- Closes a mini servo's gear room, carries its grommet mounting and stops its output. 20,000 a year.
- Datum: middle of the servo's underside; y toward the lead, z up.
- Case below: 35.5 × 15 mm, seam z 16; locating lips' outer faces x ±6.60, y ±16.85.
- Bearing 6 × 10 × 2.5 at y 6.4, underside z 25.2; 116 N. Its shaft passes on up.
- Pins end at z 27: Ø1.5 at y −2.6, 94 N; Ø1.2 at y −9.85, 37 N across and 16 N toward −y. Their spacing may be 0.04 mm off.
- The gear on the Ø1.5 pin has a Ø4.6 well; hub face z 23.95.
- Output lug: radius 6.4, z 21.25–24.75, 27° each side of +y at neutral. Stop it after 90° each way; 92 N.
- Grommets: Ø4.2 necks, 2 mm plate, 43.4 × 7.6 mm, seat z 18.6.
- Four 1.6 mm tapping screws from below at (±5.8, ±16.05), tips z 22.9.

The cover has to place a bearing and two pins in one piece, so I mould it in glass-filled nylon with a straight pull. Bearing seat, sockets and screw holes all open downward.

The seat is 9.96 mm for a press fit, and its shoulder touches only the outer ring. A 4 mm boss reaches into the gear's well, down to z 24. That gives the larger pin 2.7 mm of bearing length: 94 / (1.5 × 2.7) = 23 MPa. The smaller pin gets a slot, 1.21 × 1.33 mm, long along y. It absorbs the spacing error, and the steady thrust holds the pin at the far end.

Two buttressed shoulders, tied to wall and roof, meet the lug. Ribs tie the bearing housing and bosses to each other and to the walls. The ears are forked, so the grommets slide in from the tips. The screws cut their threads in 1.3 mm pilot holes, 7.5 mm deep.

The part in build123d (millimetres):

```python
"""Top cover."""

from collections import namedtuple
from math import cos, radians, sin, tan
from build123d import *

LENGTH, WIDTH, HEIGHT = 35.5, 15, 28.6
CORNER_R = 1.5
SEAM = 16
DRAFT = 0.6
WALL = 0.85
DECK_Z = 13.9
RIB, INSIDE_R = 0.8, 0.3
LEAD_IN = 0.3
SMALL_LEAD_IN = 0.15
PRESS, SLIP, END_PLAY = 0.04, 0.02, 0.05
SLOPE = tan(radians(DRAFT))
ROOM_X, ROOM_Y = WIDTH / 2 - WALL, LENGTH / 2 - WALL
SHOULDER_Z, SHOULDER_Y, SHOULDER_STEP_Y, SHOULDER_STEP_Z = 27.7, 9.6, -10.2, 26.9
SHOULDER_FRONT_Z, SHOULDER_REAR_Z = 24.5, 25
TABLE_W, TABLE_Z, TABLE_FOOT_Z, TABLE_DRAFT = 13, 28.2, 24.3, 3
TABLE_FRONT_Y, TABLE_REAR_Y, TABLE_REAR_FOOT_Y = -11.3, 13.8, 16
NOSE_Z, NOSE_Y, NOSE_FOOT_Y = 27.9, -14.2, -16.8
BOSS_D, SHAFT_HOLE_D = 12.4, 6.3
EDGE_R, SHOULDER_R, TABLE_R, EAR_ROOT_R = 0.2, 0.3, 0.5, 0.3
LABEL_W = 11.8
LABEL_L = 7.4
LABEL_Y = -7
LABEL_R = 0.3
LABEL_PLAY = 0.1
LABEL_RECESS = 0.2
ROOF, ROOF_Z, VAULT_W, CEILING_FRONT_Y, RIB_SETBACK = 1.1, 27, 11, -7.4, 0.4
EAR_W, EAR_STEP_Y = 14.5, 16.5  # the ears' sides run on down to the seam, and end in a step
EAR_SPAN, EAR_Z, EAR_T, EAR_R = 49.7, 18.6, 2, 1
EAR_HOLE_D, EAR_PITCH_X, EAR_PITCH_Y, EAR_MOUTH = 4.2, 7.6, 43.4, 2.5
SCREW_X, SCREW_Y = 5.8, 16.05
PILOT_D = 1.3
PILOT_DEPTH = 7.5
COLUMN_R = 1.7
Mesh = namedtuple("Mesh", "module pinion wheel centres face shift thicker backlash")
PIN_CENTRES, OUTPUT_CENTRES = 7.25, 9
MESH_1 = Mesh(0.3, 7, 42, PIN_CENTRES, 0.9, 0.35, 0.15, 0.04)  # 4.3 N at stall
MESH_2 = Mesh(0.35, 8, 34, PIN_CENTRES, 1.8, 0.4, 0.15, 0.04)  # 17 N
MESH_3 = Mesh(0.35, 10, 32, PIN_CENTRES, 3.5, 0.15, -0.05, 0.03)  # 51 N
MESH_4 = Mesh(0.6, 10, 20, OUTPUT_CENTRES, 3.9, 0.2, -0.05, 0.03)  # 90 N
GEAR_GAP = 0.3
HUB_H = 0.1
MIDDLE_PIN_D = 1.5
END_PIN_D = 1.2
PIN_SLIP = 0.01
PIN_TOP_Z = 27
PIN_END_PLAY = 0.2
END_PIN_FLOAT = 0.06  # each way along the line of centres, in the top cover's slot
MIDDLE_BOSS_D, END_BOSS_D, BOSS_REACH = 4, 3, 1.2  # the cover's middle boss reaches down into the third wheel
OUTPUT_Y = 6.4
MIDDLE_Y = OUTPUT_Y - OUTPUT_CENTRES
MOTOR_Y = MIDDLE_Y - PIN_CENTRES
WHEEL_1_Z = DECK_Z + END_PLAY + HUB_H
WHEEL_2_Z = HOOD_Z = LOWER_BEARING_Z = WHEEL_1_Z + MESH_1.face + GEAR_GAP
PINION_4_Z = WHEEL_2_Z + MESH_2.face + GEAR_GAP
WHEEL_3_Z = PINION_4_Z + MESH_4.face + GEAR_GAP
SEAT_Z = WHEEL_3_Z + MESH_3.face + GEAR_GAP / 2  # underside of the top cover's bearing housing and end boss
MIDDLE_SEAT_Z = SEAT_Z - BOSS_REACH
TRAVEL = 90  # each way from neutral to the hard stops; about 60 are commanded
STOP_ANGLE = 27
STOP_REACH, STOP_TAIL, STOP_ROOT_R = 4, 7, 0.5  # the shoulders end this far from the shaft, and run out along the wall
BRIDGE_L = 7  # ties the bearing's housing and the shoulders to the walls
UPPER_BEARING = (6, 10, 2.5)
RING = 0.5
RELIEF = 0.1
CORNERS = [(sx * SCREW_X, sy * SCREW_Y) for sx in (-1, 1) for sy in (-1, 1)]


def outline(plane, *points):
    with BuildSketch(plane) as sketch:
        with BuildLine():
            Polyline(*points, close=True)
        make_face()
    return sketch.sketch


def half_section(*points, y=0):
    """Radius and height of a round feature about the upright axis at y."""
    return outline(Plane.XZ.offset(-y), *points)


def upright(y):
    return Axis((0, y, 0), (0, 0, 1))


def bore(d, mouth, end, lead_in=LEAD_IN, y=0):
    """Half section of a bore with a lead-in at its mouth."""
    step = lead_in if end > mouth else -lead_in
    return half_section((0, mouth), (d / 2 + lead_in, mouth), (d / 2, mouth + step), (d / 2, end), (0, end), y=y)


def polar(radius, angle):
    return radius * cos(angle), radius * sin(angle)


def room(z, column_r=COLUMN_R):
    """The inside of the case at a seam, with a column for the screw in each corner."""
    with BuildSketch(Plane.XY.offset(z)) as sketch:
        Rectangle(2 * ROOM_X, 2 * ROOM_Y)
        with GridLocations(2 * (SCREW_X + column_r), 2 * (SCREW_Y + column_r), 2, 2):
            RectangleRounded(4 * column_r, 4 * column_r, column_r, mode=Mode.SUBTRACT)
        fillet([v for v in sketch.vertices() if abs(v.X) > ROOM_X - SLIP or abs(v.Y) > ROOM_Y - SLIP], INSIDE_R)
    return sketch.sketch


def core(z, top):
    """The room from a seam up, narrowing with the draft."""
    with BuildPart() as part:
        extrude(room(z), amount=top - z)
        draft(part.faces().filter_by(Axis.Z, reverse=True), Plane.XY.offset(z), DRAFT)
        fillet(part.edges().group_by(Axis.Z)[-1], INSIDE_R / 2)
    return part.part


end, seat_r = LENGTH / 2, (UPPER_BEARING[1] - PRESS) / 2
seat_top, stop_face = SEAT_Z + UPPER_BEARING[2], radians(90 - TRAVEL - STOP_ANGLE)
with BuildPart() as table:
    extrude(outline(Plane.YZ, (NOSE_FOOT_Y, TABLE_FOOT_Z), (NOSE_Y, NOSE_Z), (TABLE_FRONT_Y, NOSE_Z), (TABLE_FRONT_Y, TABLE_Z),
                    (TABLE_REAR_Y, TABLE_Z), (TABLE_REAR_FOOT_Y, TABLE_FOOT_Z)), amount=WIDTH / 2, both=True)
    foot = TABLE_W / 2 + (TABLE_Z - TABLE_FOOT_Z) * tan(radians(TABLE_DRAFT))
    extrude(outline(Plane.XZ, (-foot, TABLE_FOOT_Z), (foot, TABLE_FOOT_Z), (TABLE_W / 2, TABLE_Z), (-TABLE_W / 2, TABLE_Z)),
            amount=end, both=True, mode=Mode.INTERSECT)
    fillet([e for e in table.edges() if TABLE_FOOT_Z + SLIP < e.center().Z < NOSE_Z - SLIP], TABLE_R)
    fillet([e for e in table.edges() if e.center().Z > NOSE_Z - SLIP and abs(e.center().Y - TABLE_FRONT_Y) > SLIP], EDGE_R)
with BuildPart() as hollow:
    # The ceiling follows the shoulders, and rises to a vault under the table
    extrude(outline(Plane.YZ, (-end, SEAM), (-end, SHOULDER_FRONT_Z - ROOF), (CEILING_FRONT_Y, SHOULDER_Z - ROOF),
                    (SHOULDER_Y, SHOULDER_Z - ROOF), (end, SHOULDER_REAR_Z - ROOF), (end, SEAM)), amount=WIDTH / 2, both=True)
    extrude(outline(Plane.YZ, (NOSE_FOOT_Y + ROOF / 2, TABLE_FOOT_Z - ROOF), (NOSE_Y + ROOF / 2, ROOF_Z),
                    (TABLE_REAR_Y - ROOF / 2, ROOF_Z), (TABLE_REAR_FOOT_Y - ROOF / 2, TABLE_FOOT_Z - ROOF)), amount=VAULT_W / 2, both=True)
    add(core(SEAM, TABLE_Z), mode=Mode.INTERSECT)
with BuildPart() as stop:
    # A stop shoulder with its buttress; its face leans as the lug's does
    (inner_x, inner_y), wall_x = polar(seat_r + LEAD_IN + 2 * END_PLAY, stop_face), ROOM_X + WALL / 4
    foot = Plane((0, OUTPUT_Y, WHEEL_3_Z))
    extrude(outline(foot, (inner_x, inner_y), (inner_x, -STOP_REACH), (wall_x, -STOP_TAIL), (wall_x, wall_x * tan(stop_face))),
            amount=ROOF_Z - WHEEL_3_Z + RIB_SETBACK, dir=(0, 0, 1))
    draft(stop.faces().filter_by(Axis.Z, reverse=True), foot, -DRAFT)
with BuildPart() as cover:
    # Shell with its shoulders
    with BuildSketch(Plane.XY.offset(EAR_Z)) as plan:
        RectangleRounded(WIDTH, LENGTH, CORNER_R)
    extrude(amount=TABLE_Z - EAR_Z, taper=DRAFT)
    extrude(plan.sketch, amount=SEAM - EAR_Z)
    extrude(outline(Plane.YZ, (-end, SEAM), (-end, SHOULDER_FRONT_Z), (SHOULDER_STEP_Y, SHOULDER_STEP_Z), (-SHOULDER_Y, SHOULDER_Z),
                    (SHOULDER_Y, SHOULDER_Z), (end, SHOULDER_REAR_Z), (end, SEAM)), amount=WIDTH, both=True, mode=Mode.INTERSECT)
    tops = [face for face in cover.faces() if face.normal_at().Z > 2 * SLOPE]
    fillet([e for face in tops for e in face.edges() if abs(e.center().X) > 1 or abs(e.center().Y) > end - 1], SHOULDER_R)
    # Table, boss and the label's recess
    add(table.part)
    revolve(half_section((0, NOSE_Z), (BOSS_D / 2, NOSE_Z), (BOSS_D / 2, HEIGHT), (0, HEIGHT), y=OUTPUT_Y), upright(OUTPUT_Y))
    fillet(cover.edges().group_by(Axis.Z)[-1], EDGE_R)
    with BuildSketch(Plane.XY.offset(TABLE_Z)):
        with Locations((0, LABEL_Y)):
            RectangleRounded(LABEL_W + 2 * LABEL_PLAY, LABEL_L + 2 * LABEL_PLAY, LABEL_R)
    extrude(amount=-LABEL_RECESS, mode=Mode.SUBTRACT)
    # Forked ears: four holes, open toward the tips, for rubber grommets
    with BuildSketch(Plane.XY.offset(EAR_Z)):
        RectangleRounded(EAR_W, EAR_SPAN, EAR_R)
        with GridLocations(EAR_PITCH_X, EAR_PITCH_Y, 2, 2):
            Circle(EAR_HOLE_D / 2, mode=Mode.SUBTRACT)
        with GridLocations(EAR_PITCH_X, EAR_SPAN, 2, 2):
            Rectangle(EAR_MOUTH, EAR_SPAN - EAR_PITCH_Y, mode=Mode.SUBTRACT)
    extrude(amount=EAR_T)
    roots = [e for e in cover.edges().filter_by(Axis.X) if abs(abs(e.center().Y) - end) < EDGE_R and SEAM < e.center().Z < EAR_Z + 2 * EAR_T]
    fillet(roots, EAR_ROOT_R)
    with BuildSketch(Plane.XY.offset(SEAM)):
        with GridLocations(EAR_W + CORNER_R, 2 * EAR_STEP_Y + CORNER_R, 2, 2):
            Rectangle(CORNER_R, CORNER_R)
    extrude(amount=EAR_Z + EAR_T - SEAM, mode=Mode.SUBTRACT)
    add(hollow.part, mode=Mode.SUBTRACT)
    # Bearing housing and pin bosses, tied to the walls and to each other by ribs
    with BuildSketch(Plane.XY.offset(SEAT_Z)):
        with Locations((0, OUTPUT_Y)):
            Circle(seat_r + WALL)
        with Locations((0, OUTPUT_Y - STOP_REACH)):
            Rectangle(WIDTH - WALL, BRIDGE_L, align=(Align.CENTER, Align.MIN))
        with Locations((0, MOTOR_Y)):
            Circle(END_BOSS_D / 2)
    extrude(amount=ROOF_Z - SEAT_Z + RIB_SETBACK)
    with BuildSketch(Plane.XY.offset(MIDDLE_SEAT_Z)):
        with Locations((0, MIDDLE_Y)):
            Circle(MIDDLE_BOSS_D / 2)
    extrude(amount=ROOF_Z - MIDDLE_SEAT_Z + RIB_SETBACK, taper=-DRAFT)
    with BuildSketch(Plane.XY.offset(SEAT_Z + RIB_SETBACK)):
        with Locations((0, (MOTOR_Y + OUTPUT_Y) / 2)):
            Rectangle(RIB, OUTPUT_Y - MOTOR_Y)
        with Locations((0, MIDDLE_Y)):
            Rectangle(WIDTH - WALL, RIB)
    extrude(amount=ROOF_Z - SEAT_Z)
    # Two shoulders that stop the output gear's lug, rounded where their faces meet the walls
    add([stop.part, stop.part.mirror(Plane.YZ)])
    corners = [Vector(side * ROOM_X, OUTPUT_Y + ROOM_X * tan(stop_face), (WHEEL_3_Z + SEAT_Z) / 2) for side in (-1, 1)]
    fillet([cover.edges().sort_by_distance(corner)[0] for corner in corners], STOP_ROOT_R)
    # The shaft's hole, and the bearing's seat, whose shoulder bears on the outer ring only
    revolve(bore(2 * seat_r, SEAT_Z, seat_top, y=OUTPUT_Y), upright(OUTPUT_Y), mode=Mode.SUBTRACT)
    revolve(half_section((0, seat_top), (seat_r - RING, seat_top), (seat_r - RING, seat_top + RELIEF), (SHAFT_HOLE_D / 2, seat_top + RELIEF),
                         (SHAFT_HOLE_D / 2, HEIGHT), (0, HEIGHT), y=OUTPUT_Y), upright(OUTPUT_Y), mode=Mode.SUBTRACT)
    # A round socket for the middle pin, and a short slot for the end pin, whose far end takes the teeth's thrust
    socket_top = PIN_TOP_Z + PIN_END_PLAY
    revolve(bore(MIDDLE_PIN_D + PIN_SLIP, MIDDLE_SEAT_Z, socket_top, SMALL_LEAD_IN, MIDDLE_Y), upright(MIDDLE_Y), mode=Mode.SUBTRACT)
    with BuildSketch(Plane.XY.offset(SEAT_Z)):
        with Locations((0, MOTOR_Y)):
            SlotCenterToCenter(2 * END_PIN_FLOAT, END_PIN_D + PIN_SLIP, rotation=90)
    extrude(amount=socket_top - SEAT_Z, mode=Mode.SUBTRACT)
    chamfer(cover.edges(Select.LAST).group_by(Axis.Z)[0], SMALL_LEAD_IN)
    # The screws' pilot holes
    with Locations(*[Location((x, y, SEAM), (180, 0, 0)) for x, y in CORNERS]):
        CounterSinkHole(PILOT_D / 2, PILOT_D / 2 + LEAD_IN, PILOT_DEPTH)

result = cover.part
```
